An energy chain feeds a carriage that runs to and fro inside a laboratory instrument. It needs a track to roll in. Beside the track is an open drain for acid drips; behind it stands a circuit board.

Datum: the floor plate's top; x along the travel, y toward the back, mm.
- Chain: 26 wide, 12.5 high, centred on y = 50. It lies on the track from x = 0 to 261. There it bends up and back over itself: the bend reaches x = 295, and the upper run lies 57.5 to 70 above the floor and reaches left to x = -245.
- Chain anchor: two M3 screws at (-6,46) and (-6,54), into threads in the floor.
- Further M3 floor threads: (-117,65.5) and (272,65.5).
- Drain kerb: up to y = 26. A hanging motor passes at y = 21. Drips fall into the drain from x = -300 to 310.
- Beyond the track's right end: two pump leads cross the floor at x = 295, up to 6.3 high; a leg stands at x = 300 to 310, y = 42.5 to 57.5; a wall stands at x = 316.
- Board: x -115 to 75, from y = 76 back. Its cables enter the track from behind.
- Drips must not reach chain or board.

Quantity: 300 a year.

One bent sheet can be both track and splash wall. It is 1.52 mm 5052 aluminium, laser-cut and bent twice, which needs no special tool.

The channel is 47 wide outside and 44 inside, so the 26 mm chain has 9 mm each side. Its front face stands at y = 26.5, just clear of the drain's kerb and 5.5 from the passing motor. That side is 44 high and shields the board and the chain's lower run from splashes. The chain's upper run lies above it, and at the left runs on 120 mm past its end, where nothing shields it; whether splashes rise that far is still to be tried with water, at both places. The back side is only 12 high: it keeps the chain in, and the board's cables pass over it.

The channel runs from x = -125 to 280. The right end carries the chain past its last contact at 261; the left end reaches 10 mm beyond the board, which the tall side covers completely. The chain's bend stands out 15 mm past the right end, beside drips that fall as far as x = 310; a tall side that ended with the channel would miss it. So the tall side alone runs on to x = 314, 2 short of the wall, with its lower edge there 8 above the floor to clear the pump leads by 1.7. Whether splashes pass under that edge to the bend is to be tried in the same water test.

Four 3.4 mm holes match the floor's threads. Two of them lie under the chain's anchor, whose screws so clamp the trough as well.

The part in CadQuery (millimetres):

```python
"""Cable trough. The trough in which the energy chain rolls; its tall side stands beside the basin, as the splash wall of chain and board."""

import cadquery as cq

CLEAR = {2.5: 2.9, 3: 3.4, 4: 4.5, 5: 5.5, 6: 6.6}
SHEET, BEND_R = 1.52, 1.6
TRAVEL = (-240, 250)
RAIL_Y = 50
RAIL_X = sum(TRAVEL) / 2
DUCT_X, DUCT_W, DUCT_LIP, DUCT_WALL, DUCT_END, DUCT_SCREW_Y = (-125, 280), 47, 12, 44, 8, 65.5
DUCT_WALL_END, DUCT_WALL_GAP = 314, 8  # the tall side runs on past the chain's bend, over the pump leads
DUCT_SCREWS = [(DUCT_X[0] + DUCT_END, DUCT_SCREW_Y), (DUCT_X[1] - DUCT_END, DUCT_SCREW_Y)]
ANCHOR_X = -5
ANCHOR_L = 12
ANCHOR_HOLES = 8
FIXED_ANCHOR_X = RAIL_X + ANCHOR_X
FIXED_ANCHOR_SCREWS = [(FIXED_ANCHOR_X - ANCHOR_L / 2, RAIL_Y + j * ANCHOR_HOLES / 2) for j in (-1, 1)]


def duct_line():
    """The outline of the trough's section, with sharp corners."""
    left, right = RAIL_Y - DUCT_W / 2, RAIL_Y + DUCT_W / 2
    return [
        (left, DUCT_WALL),
        (left, 0),
        (right, 0),
        (right, DUCT_LIP),
        (right - SHEET, DUCT_LIP),
        (right - SHEET, SHEET),
        (left + SHEET, SHEET),
        (left + SHEET, DUCT_WALL),
    ]


duct = (
    cq.Workplane("YZ", origin=(DUCT_X[0], 0, 0))
    .polyline(duct_line())
    .close()
    .extrude(DUCT_X[1] - DUCT_X[0])
)

# bends: inside, then outside
duct = duct.edges("|X").filter(lambda e: abs(e.Center().z - SHEET) < 0.01).fillet(BEND_R)
duct = duct.edges("|X").filter(lambda e: abs(e.Center().z) < 0.01).fillet(BEND_R + SHEET)

wall = cq.Workplane("XY", origin=(DUCT_X[1], RAIL_Y - DUCT_W / 2, DUCT_WALL_GAP)).box(
    DUCT_WALL_END - DUCT_X[1], SHEET, DUCT_WALL - DUCT_WALL_GAP, centered=False
)
screws = (
    cq.Workplane("XY")
    .pushPoints(DUCT_SCREWS + FIXED_ANCHOR_SCREWS)
    .circle(CLEAR[3] / 2)
    .extrude(2 * SHEET, both=True)
)

result = duct.union(wall).cut(screws)
```
